When power fails, a pin must stop a wrist motor by catching this ring, which can slip on its hub. The motor is braked electrically first, so the ring is nearly at rest when the pin drops.

- Hub: a cone, 23 mm at its ridge and 1 mm less in diameter per 3 mm of length. The ring begins 0.5 mm from the ridge.
- Counter ring on the ridge's other side: four M1.6 threads on a 28.5 mm circle. Four coil springs, 3 mm outside and 3.5 mm long when fitted, press this ring toward it under the screws' heads.
- Pin: 4 mm, hardened, parallel to the axis at a radius of 23 mm. It waits 0.5 mm behind the ring and moves 2.5 mm forward.
- Once the pin has dropped in, the motor may turn 35° at most.
- The joint slips at 0.56 N m.
- Room: 51 mm diameter; a fixed plate stands 5 mm behind the ring's front face. The screws' heads turn in its 35 mm bore.
- Needed: 450 a year.

The outline is flat and toothed, so it is laser cut from 42CrMo4. The cone is bored on the lathe and the spring pockets are drilled; then the ring is hardened, since a hard pin strikes it, and the cone is ground.

Eight teeth, 3 mm wide, stand on a 34.5 mm ring and reach 49 mm. At the pin's radius, tooth and pin together take up about 17.5° of the 45° pitch, which leaves 27.5° of free turn. Six teeth would leave 42.5°, too much.

The slip limits the pin's steady force to 0.56 N m / 23 mm = 24 N. On a tooth 2.5 mm thick, with a lever of 5.75 mm to the ring, that bends with 37 MPa, before counting the 3.5 mm root fillets. The blow that stops the ring and the counter ring themselves comes on top and is not in this sum. It grows with their speed, so the motor must be braked before the pin drops.

The ring is 2.5 mm thick, so the pin overlaps it by 2 mm. Each spring sits in a pocket of 3.3 mm, 1.5 mm deep, over a 1 mm floor. This keeps it upright and saves length.

The model, in OpenSCAD:

```openscad
// Small brake star. z = 0 is the rear face of the motor housing, and z points to the front: the ring lies from -9.5 to -7, the hub's ridge at -6.5.

$fn = 96;
eps = 0.01;

pocket_floor = 1;  // under a brake spring
star_teeth = 8;
star_root = 3.5;

plate_floor = 3;
cone = [22, 23];
cone_ring = 2.5;
brake_ring = 34.5;
star = 49;
tooth = 3;
brake_circle = 28.5;
brake_holes = 4;
brake_clear = 1.8;
spring_outer = 3;

peak = -plate_floor - cone_ring - 1;  // ridge of the double cone
star_back = peak - 0.5 - cone_ring;

function cone_d(z) = cone[1] - (cone[1] - cone[0]) * abs(z - peak) / (cone_ring + 0.5);

// A narrow ring with slim teeth: the pin has little to stop, and the motor turns under 30 degrees before it catches.
module star_outline() {
    intersection() {
        circle(d = star);
        // rounds the roots of the teeth
        offset(r = -star_root) offset(delta = star_root) {
            circle(d = brake_ring);
            for (k = [0 : star_teeth / 2 - 1])
                rotate(180 / star_teeth + k * 360 / star_teeth)
                    square([star + 2, tooth], center = true);
        }
    }
}

module cone_bore() {
    z0 = star_back - eps;
    z1 = star_back + cone_ring + eps;
    translate([0, 0, z0])
        cylinder(h = z1 - z0, d1 = cone_d(z0), d2 = cone_d(z1));
}

// Screw holes with pockets for the brake springs at the back.
module star_holes() {
    for (k = [0 : brake_holes - 1])
        rotate(45 + k * 360 / brake_holes)
            translate([brake_circle / 2, 0, star_back - eps]) {
                cylinder(h = cone_ring + 2 * eps, d = brake_clear);
                cylinder(h = cone_ring - pocket_floor + eps, d = spring_outer + 0.3);
            }
}

module brake_star() {
    difference() {
        translate([0, 0, star_back])
            linear_extrude(cone_ring) star_outline();
        cone_bore();
        star_holes();
    }
}

brake_star();
```
